The robot's drive hangs under the vacuum chamber, and its moving parts need a cover against fingers and dust. Heights are measured down from the chamber's underside.

The drive hangs from a round flange of 432 mm diameter, which ends at 25. The flange has an M4 thread in its rim at the front, left and right, all at 14. Moving parts reach down to 436. The deck is at 650, so a long cover cannot be dropped off downward. In front, a flat-sided box stands 223 mm from the drive's axis, its top at 496. Beyond it a cross rail runs 460 mm from the axis, from 427 to 467.

Motor leads and the lift motor come out at the bottom, which may stay open. The service engineer should be able to take the cover away alone, without touching the drive or its cables. It carries no load. Clean room, 60 a year.

There isn't height enough to slide the cover down, so it has to come off sideways, round the drive. That suggests a thin rolled sheet with an open seam.

It is 1 mm aluminium 5052-H32, laser-cut and rolled to 432 mm inside, in a left and a right half with a 2 mm gap at the rear. Pulled open, it springs back: even laid quite flat, the bending stress is 70,000 x 0.5 / 216, about 162 MPa, and this temper yields at about 193. Steel of the same thickness would be stiff to open, and would need paint.

At 480 mm high it runs from just under the chamber to 48 mm below the lowest moving part, and its foot stays open for leads and motor. The foot, at 484, stays 12 mm above the box in front; at 520 mm high it would hang 28 mm below the top of the box, and only 6 mm from it. The height alone doesn't free the can: in one piece, with its seam at the rear, it would have to leave the drive toward the front. There the rail leaves 244 mm in front of the flange, and even opened to a half circle the sheet is 432 mm deep. So the can is parted at the front too, into a left and a right half that lap by 20 mm under the front screw. Each half hangs on two screws and goes straight out to its own side; with the front screw put back, the other stays up meanwhile. Clear of the flange, a half reaches 443 mm from the drive's axis; the valves on the chamber's sides hang 576 mm from it.

The lines to the valves, gauge and lid switch still cross that way on both sides, the nearest 265 mm from the axis. Their designer is asked to lead them 450 mm or more from the axis, from the chamber down to the can's foot and for 230 mm to the front and rear of the axis. Until then they bar the halves' way out.

Both halves are the same part, one of them turned over, so a can takes two. For that each has two 5.5 mm holes 10 mm from its upper edge and two more 10 mm from its lower one. The upper two take the M4 screws with some room for the sheet's shape; the lower two stay empty, 38 mm below the lowest moving part. At the lap the outer sheet springs over the inner one by its thickness.

The model, in CadQuery, is one half, drawn as the right one:

```python
"""Half of the drive can, drawn as the right one; turned over, the left. They lap under the front screw, and each goes off to its own side.
z = 0 is its upper edge, 4 below the chamber's underside; the front is at -y."""

import math

import cadquery as cq

FLANGE_D = 432
CAN_H = 480  # the foot stays 12 above the box in front
CAN_T = 1
CAN_GAP = 2
CAN_LAP = 20  # here the outer sheet springs over the inner one; drawn unsprung


def half():
    """The section of the right half."""
    inner = FLANGE_D / 2
    outer = inner + CAN_T
    lap = -CAN_LAP / 2
    gap = CAN_GAP / 2
    return (
        cq.Workplane("XY")
        .moveTo(lap, -math.sqrt(outer**2 - lap**2))
        .threePointArc((outer, 0), (gap, math.sqrt(outer**2 - gap**2)))
        .lineTo(gap, math.sqrt(inner**2 - gap**2))
        .threePointArc((inner, 0), (lap, -math.sqrt(inner**2 - lap**2)))
        .close()
    )


def holes(face, at, d, depth):
    return face.pushPoints(at).circle(d / 2).extrude(-depth)


can = half().extrude(-CAN_H)

front = cq.Workplane("XZ", origin=(0, -FLANGE_D / 2 - 2, 0))
flank = cq.Workplane("YZ", origin=(FLANGE_D / 2 + 2, 0, 0))
for face in (front, flank):
    can = can.cut(holes(face, [(0, -10), (0, 10 - CAN_H)], 5.5, 4))  # the lower ones serve when it is turned over

result = can
```
